The saddle joins a walking robot's pelvis to its spine. Heights count from the hip axis; x runs across, y fore and aft.

Below, two upright pelvis plates, each 6 mm thick, stand with their outer faces 116 mm apart. Their upper tabs span y = ±36 and end at height 72. Each has three M4 threads at height 62, y = −26, 0 and 26, reached from outside. Between the plates lie two drives of 50 mm radius about the hip axis.

Above, a square tube spine, 75 mm outside with a 2 mm wall, stands at height 77. Four M5 tie rods at (±29, ±29) pull it down and must be anchored in this part. Four leg cables with 14 mm wide plugs rise through the middle.

When the robot is hung up, 280 N pulls upward, 46 mm ahead of the spine's centre. Thirty are needed a year, for indoor use.

With threads from above, screws from both sides and a hollow underneath, this suits a block of 6061 milled from several sides. At 30 a year that needs no tooling.

The body is 128 x 96 mm and 24 mm high. Its pocket is 116 mm wide, so the plates bear on the 6 mm side walls, which are thick enough to sink the M4 heads. Front and rear walls are 3.5 mm. The skirt ends at height 53, 3 mm above the drives. A tapered tongue hangs 22 mm lower in front and clears them by about 4 mm.

A 70.6 mm square spigot, 2.5 mm high, centres the spine. It also thickens the 5 mm roof under the tie rods to 7.5 mm, which gives M5 one and a half diameters of thread. The off-centre pull puts about 70 + 111 = 181 N on each front rod.

A 44 mm square opening passes the cables and their plugs.

The model, in CadQuery:

```python
"""Saddle."""

import cadquery as cq

CLEAR = {2.5: 2.7, 3: 3.4, 4: 4.5, 5: 5.5, 6: 6.6}
SINK = 2.24  # ISO 10642 head, in thread diameters


def corners(x, y, centre=(0, 0)):
    return [(centre[0] + i * x, centre[1] + j * y) for i, j in ((1, 1), (-1, 1), (-1, -1), (1, -1))]


PELVIS_HALF = 52
PELVIS_T = 6
SADDLE_W, SADDLE_Z, SADDLE_TOP, SADDLE_R = 128, 53, 77, 10
SADDLE_DEPTH, SADDLE_WALL, SADDLE_ROOF, SADDLE_POCKET_R, SADDLE_HOLE = 96, 3.5, 5, 7, 44
SADDLE_INNER = 2 * (PELVIS_HALF + PELVIS_T)
TONGUE_TOP_W, TONGUE_W, TONGUE_Z, TONGUE_R = 68, 50, 31, 6
SADDLE_SCREWS_Y = (-26, 0, 26)
SADDLE_SCREWS_Z = 62
SPINE_W, SPINE_R, SPINE_WALL = 75, 6, 2  # a square tube
SPINE_SPIGOT, SPINE_SPIGOT_H = SPINE_W - 2 * SPINE_WALL - 0.4, 2.5
TIE_RODS = corners(29, 29)


def rounded_block(x, y, r, z, height):
    return cq.Workplane("XY", origin=(0, 0, z)).rect(x, y).extrude(height).edges("|Z").fillet(r)


body = rounded_block(SADDLE_W, SADDLE_DEPTH, SADDLE_R, SADDLE_Z, SADDLE_TOP - SADDLE_Z)
pocket = rounded_block(
    SADDLE_INNER, SADDLE_DEPTH - 2 * SADDLE_WALL, SADDLE_POCKET_R, SADDLE_Z, SADDLE_TOP - SADDLE_ROOF - SADDLE_Z
)

flat = SADDLE_W / 2 - SADDLE_R
tongue = (
    cq.Workplane("XZ", origin=(0, -SADDLE_DEPTH / 2, 0))
    .polyline([
        (-TONGUE_W / 2, TONGUE_Z),
        (TONGUE_W / 2, TONGUE_Z),
        (TONGUE_TOP_W / 2, SADDLE_Z),
        (flat, SADDLE_Z),
        (flat, SADDLE_Z + SADDLE_WALL),
        (-flat, SADDLE_Z + SADDLE_WALL),
        (-flat, SADDLE_Z),
        (-TONGUE_TOP_W / 2, SADDLE_Z),
    ])
    .close()
    .extrude(-SADDLE_WALL)
    .edges("|Y")
    .edges(cq.selectors.BoxSelector(
        (-TONGUE_TOP_W / 2 - 1, -SADDLE_DEPTH, TONGUE_Z - 1),
        (TONGUE_TOP_W / 2 + 1, 0, SADDLE_Z + 1),
    ))
    .fillet(TONGUE_R)
)

spigot = (
    rounded_block(SPINE_SPIGOT, SPINE_SPIGOT, SPINE_R - SPINE_WALL, SADDLE_TOP, SPINE_SPIGOT_H)
    .faces(">Z")
    .edges()
    .chamfer(0.5)
)

hole = rounded_block(SADDLE_HOLE, SADDLE_HOLE, SADDLE_POCKET_R, SADDLE_Z, SADDLE_TOP)
rods = cq.Workplane("XY", origin=(0, 0, SADDLE_Z)).pushPoints(TIE_RODS).circle(5 / 2).extrude(SADDLE_TOP)

part = body.cut(pocket).union(tongue).union(spigot).cut(hole).cut(rods)

for side in ("<X", ">X"):
    part = (
        part.faces(side)
        .workplane(origin=(0, 0, SADDLE_SCREWS_Z))
        .pushPoints([(y, 0) for y in SADDLE_SCREWS_Y])
        .cskHole(CLEAR[4], 4 * SINK, 90, depth=(SADDLE_W - SADDLE_INNER) / 2)
    )

result = part
```
